- An upright in the frame of a drone's cargo pod: hangs the floor from the roof beam and backs the side wall.
- Datum: the pod's underside z = 0 and its centre line.
- The floor's cross bearer, 30 wide and 60 high, ends at y = 449.2, from z = 0.8 to 60.8. The roof's cross beam, 30 mm square, ends there too, centred at z = 384.2. Both are welded to the post.
- Side wall: 0.8 mm sheet with its inner face at y = 479.2, held by 4.2 mm tapping screws at z = 21, 196 and 365.
- Floor and roof sheets: inner faces at z = 0.8 and 399.2.
- A door sill is welded to two of the posts, and a flat bulkhead is bonded to each pair.
- Cargo: 150 kg on four posts, times 1.76 at full thrust.
- 80 needed a year.

One post carries 150 x 9.81 x 1.76 / 4 = 650 N in tension. Almost any tube would hold that, so the section follows from the joints.

The gap between the beams' ends and the wall is 30 mm, and a 30 mm square tube fills it. It gives flat faces to weld to and a flat backing for the sheet; a round tube would need coped joints and touch the wall along a line only. The beams are 30 mm wide as well, so the faces are flush.

The wall is 1.5 mm, enough to weld and for the tapping screws to bite. The section is 171 mm2, so the direct stress is only 4 MPa. 6061-T6 is sawn to 392.4 mm, which leaves 3 mm to the floor and roof sheets at the ends, clear of their folds.

Three 3.4 mm pilot holes, in the outer face only, take the wall's screws.

The model, in OpenSCAD:

```openscad
// Hoop post. Its own axis is x = y = 0, 464.2 mm from the pod's centre line, and y points out to the side wall; z = 0 is the pod's underside.

$fn = 96;
eps = 0.01;

POD_H = 400;
POD_T = 0.8;
HOOP = 30;
HOOP_WALL = 1.5;
HOOP_SCREWS = [21, 196, 365];
HOOP_SCREW_D = 3.4;
HOOP_SCREW_DEPTH = 5;

// Box section.
module tube(d, wall, start, end, deep) {
    translate([0, 0, start])
        linear_extrude(end - start)
            difference() {
                square([d, deep], center = true);
                square([d - 2 * wall, deep - 2 * wall], center = true);
            }
}

HOOP_POST_Z = [POD_T + 3, POD_H - POD_T - 3];

module hoop_post() {
    difference() {
        tube(HOOP, HOOP_WALL, HOOP_POST_Z[0], HOOP_POST_Z[1], HOOP);
        for (z = HOOP_SCREWS)
            translate([0, HOOP / 2 + eps, z])
                rotate([90, 0, 0])
                    cylinder(d = HOOP_SCREW_D, h = HOOP_SCREW_DEPTH + eps);
    }
}

hoop_post();
```
